Children use this remote, so its CR2025 cell (20×2.5) may come out only by two independent movements at once. The tray carries the cell in and out through an end wall. Millimetres from the centre of the remote's back, Z to the keys.

- Wall: Y=−43 to −41. Its opening starts at Z=1 and is 23.7 wide up to Z=3.4, and 20.5 wide up to Z=4.7. The outer 1 mm is 26.1 wide, for a fingernail at each side.
- Inside: guides at X=±11.85 from Y=−36 to −16, stop at Y=−13.55.
- Cell: centre Y=−25, top at Z=4.55, minus side up.
- Minus spring: 3 wide, above, pressing near Y=−20.5, where it hangs down to Z=3.75 with no cell in; the tray slides in beneath it.
- Plus spring: on the cell's edge at X=10, Y=−25, from Z=2.3 to 4.1, reaching back to Y=−11.5.
- Nail slot through the back: 9×4 at Y=−38.75.

It must not go in upside down. 60,000 a year.

The two movements are a pinch and a slide. Two arms, 1.7 mm thick and freed by slits 11 mm long, carry barbs that stand 0.65 mm proud. With 0.15 mm of side play, each hooks behind the wall by 0.5 mm. Both must be pinched while a fingernail, in a notch under the tray, slides it out. Pinching alone or pulling alone does nothing.

ABS suits the springy arms, and the shape is a straight pull from the mould. The tray is 23.4 mm wide with a 1 mm floor under the cell. Its edges are only 2.2 mm high while its middle is 3 mm. The right way up it matches the stepped opening; turned over, its full width comes too high and the wall stops it.

The cell's pocket is open on one side, so the plus spring reaches the rim. A notch in the leading end passes under the minus spring. The leading corners are chamfered to find the guides.

CAD program (CadQuery, mm):

```python
"""Coin tray. It comes out only while both arms are pinched and it is slid at the same time."""

import cadquery as cq

remote_l = 86
remote_wall = 2
remote_floor = 1
coin_d, coin_t, coin_y = 20, 2.5, -25  # IEC CR2025
tray_w = 23.4
tray_h = 3
tray_edge_h = 2.2
tray_floor = 1
tray_end_y = -13.7
tray_arm_t, tray_arm_l, tray_slit, tray_barb = 1.7, 11, 1.1, 0.65
nail_w = 8
nail_y = -37.5
tray_z = remote_floor + 0.05
coin_z = tray_z + tray_floor


def level(z):
    return cq.Workplane("XY", origin=(0, 0, z))


end_y, barb_y = -remote_l / 2 + 0.1, -remote_l / 2 + remote_wall + 0.15
edge, arm_x = tray_w / 2, tray_w / 2 - tray_arm_t
side = [
    (edge, end_y),
    (edge, barb_y),
    (edge + tray_barb, barb_y),
    (edge + tray_barb, barb_y + 0.6),
    (edge, barb_y + 2.6),
    (edge, tray_end_y - 0.8),
    (edge - 0.8, tray_end_y),
]
tray = level(tray_z).polyline(side + [(-x, y) for x, y in side[::-1]]).close().extrude(tray_h)
slit_x = arm_x - tray_slit / 2
tray = tray.cut(
    level(tray_z)
    .pushPoints([(-slit_x, end_y + tray_arm_l / 2), (slit_x, end_y + tray_arm_l / 2)])
    .rect(tray_slit, tray_arm_l)
    .extrude(tray_h)
)

# Low edges that key it to the window, and a notch that passes the face contact
low = level(tray_z + tray_edge_h)
tray = (
    tray.cut(
        low.pushPoints([(-arm_x - 1.5, coin_y), (arm_x + 1.5, coin_y)])
        .rect(3, 2 * coin_d)
        .extrude(tray_h)
    )
    .cut(low.moveTo(0, coin_y).rect(tray_w, coin_d / 2).extrude(tray_h))
    .cut(low.moveTo(0, tray_end_y).rect(5, 5).extrude(tray_h))
)

# Pocket for the cell, open on the side of the rim contact
pocket = (
    level(coin_z)
    .moveTo(0, coin_y)
    .circle(coin_d / 2 + 0.1)
    .extrude(coin_t)
    .union(
        level(coin_z)
        .moveTo(coin_d / 4, coin_y - 3)
        .rect(coin_d, coin_d, centered=False)
        .extrude(coin_t)
    )
)
tray = (
    tray.cut(pocket)
    .cut(
        level(coin_z + 0.2)
        .moveTo(0, end_y + 3.9)
        .rect(2 * (arm_x - tray_slit - 1.2), 5)
        .extrude(coin_t)
    )
    .cut(level(tray_z).moveTo(0, nail_y).rect(nail_w, 1.5).extrude(coin_t))
)

result = tray
```
